Nine of these little gears go into every toy claw motor, 540,000 a year, so keep it simple.

Each planet turns on a nylon peg, 2.40 mm thick at its root and 2.32 at its tip, 3.9 mm long. Measured from the plate that the peg stands on, the next plate is 4.1 mm away. The peg is 5.4 mm from the reducer's axis. On that axis is a nylon sun of 10 teeth, module 0.4, shifted +0.3. Outside is a fixed nylon ring of 44 teeth, with room for tips out to 9.16 mm from the axis.

The slowest stage loads a peg with 1.2 N; in the fastest one the planet spins at about 6,200 rpm on its peg. A little grease, no service.

The ring's 44 teeth less the sun's 10, halved, give 17 teeth. With the sun shifted +0.3 on standard 5.4 mm centres, the planet takes −0.3. Its tips are 7.3 mm across and stay 0.12 mm inside the ring's roots.

Everything it meshes with or turns on is nylon, so it is acetal, which also runs well on a peg at this speed.

The bore tapers from 2.59 to 2.52 mm, the same way as the peg, so the clearance stays near 0.19 mm from end to end. Between bore and tooth roots there is about 1.5 mm of material.

It is 3.4 mm long in a 4.1 mm gap. Part of the spare length is for the pin gate's mark, which is left on one end face and must not rub on the neighbouring plate. There is no hub, rim or pocket: a plain toothed disc fills quickly and falls out of the mould.

The model, in build123d:

```python
"""Planet."""

import math
from functools import cache
from build123d import *

DRAFT = 0.6
SLOPE = math.tan(math.radians(DRAFT))
PRESSURE_ANGLE = math.radians(20)
PLANET_MODULE = 0.4
PLANET_T = 17
PLANET_SHIFT = 0.3
PLANET_W = 3.8
PEG_D = 2.4
PLANET_FACE = PLANET_W - 0.4


def polar(radius, angle):
    return radius * math.cos(math.radians(angle)), radius * math.sin(math.radians(angle))


def brick(builder, *grips):
    builder.part.grips = grips
    return builder.part


def turned(*corners):
    """A body of revolution about z from its (radius, height) corners."""
    with BuildPart(mode=Mode.PRIVATE) as body:
        with BuildSketch(Plane.XZ):
            Polygon(*corners, align=None)
        revolve(axis=Axis.Z)
    return body.part


def post(diameter, start, end):
    """A round post or core pin, of that diameter at end and drafted wider toward start."""
    return turned((0, start), (diameter / 2 + SLOPE * abs(end - start), start), (diameter / 2, end), (0, end))


def toothed(teeth, module, shift=0.0, backlash=0.2, tip=1.0, root=1.25):
    """An involute gear's outline, with its first tooth on +x; backlash, tip and root are in modules."""
    pitch_r = module * teeth / 2
    base_r, tip_r, root_r = pitch_r * math.cos(PRESSURE_ANGLE), pitch_r + module * (tip + shift), pitch_r - module * (root - shift)
    foot_r = max(base_r, root_r)

    def flank(radius, side, k):
        roll = math.acos(min(base_r / radius, 1))
        half = (math.pi / 2 + 2 * shift * math.tan(PRESSURE_ANGLE) - backlash / 2) / teeth + math.tan(PRESSURE_ANGLE) - PRESSURE_ANGLE - math.tan(roll) + roll
        return polar(radius, k * 360 / teeth + side * math.degrees(half))

    with BuildSketch(mode=Mode.PRIVATE) as shape:
        edges = []
        for k in range(teeth):
            for side in (-1, 1):
                edges.append(Edge.make_three_point_arc(*(flank(r, side, k) for r in (foot_r, 0.6 * foot_r + 0.4 * tip_r, tip_r))))
                if foot_r > root_r:
                    edges.append(Edge.make_line(flank(root_r, side, k), flank(foot_r, side, k)))
            edges.append(Edge.make_line(flank(tip_r, -1, k), flank(tip_r, 1, k)))
            edges.append(Edge.make_line(flank(root_r, 1, k), flank(root_r, -1, k + 1)))
        add(Face(Wire(edges)))
    return shape.sketch


@cache
def make_planet():
    with BuildPart() as planet:
        with BuildSketch():
            add(toothed(PLANET_T, PLANET_MODULE, -PLANET_SHIFT, tip=0.9))
        extrude(amount=PLANET_FACE)
        add(post(PEG_D + 0.12, 0, PLANET_FACE), mode=Mode.SUBTRACT)
    return brick(planet)


result = make_planet()
```
